Each drive wheel of a small robot turns on two sealed ball bearings, 25 x 47 x 12 mm, in one 47 mm bore that is 36 mm deep. One bearing sits at the bottom of the bore and the other flush with its mouth, and this part keeps their outer rings apart. The inner rings, about 32 mm across, turn with the axle and must not be touched. In a bend up to 150 N passes along the axle from one bearing to the other. The part is dropped in by hand between the bearings. We need 120 a year, two per robot.

The part is a plain ring, 12 mm long, which fills the bore exactly: 36 less two bearings of 12. Its outside is 46.8 mm. That leaves 0.1 mm all round, so it drops in by hand and the bearings alone find the bore.

The 41 mm bore stands 4.5 mm clear of the turning inner rings and still leaves a 2.9 mm wall. With inner and outer edges broken by 0.5 mm, about 260 mm2 bears on each outer ring, and 150 N is about 0.6 MPa. Strength doesn't matter here, but parallel faces do, since a skewed ring would tilt a bearing.

So it is turned and bored from free-cutting steel tube, parted off and faced. Zinc plating keeps it from rusting in the bore.

The part in build123d (millimetres):

```python
"""Bearing spacer."""

from build123d import *

LEAD_IN = 0.5
WHEEL_BEARING = (25, 47, 12)  # 6005


def turned(profile, edge=LEAD_IN):
    """A half section (radius, z), run anticlockwise, revolved about z with its square outside corners broken."""
    with BuildPart() as body:
        with BuildSketch(Plane.XZ) as section:
            Polygon(*profile, align=None)
            for before, here, after in zip(profile[-1:] + profile, profile, profile[1:] + profile[:1]):
                into, out = Vector(here) - Vector(before), Vector(after) - Vector(here)
                if edge and here[0] > 0 and into.normalized().cross(out.normalized()).Z > 0.999 and min(into.length, out.length) > 2 * edge + 0.2:
                    chamfer(section.vertices().sort_by_distance((*here, 0))[0], edge)
        revolve(axis=Axis.Z)
    return body.part


bore = WHEEL_BEARING[1] - 6
outside = WHEEL_BEARING[1] - 0.2
length = WHEEL_BEARING[2]
edge = LEAD_IN

result = turned([(bore / 2, 0), (outside / 2, 0), (outside / 2, length), (bore / 2, length)], edge)
```
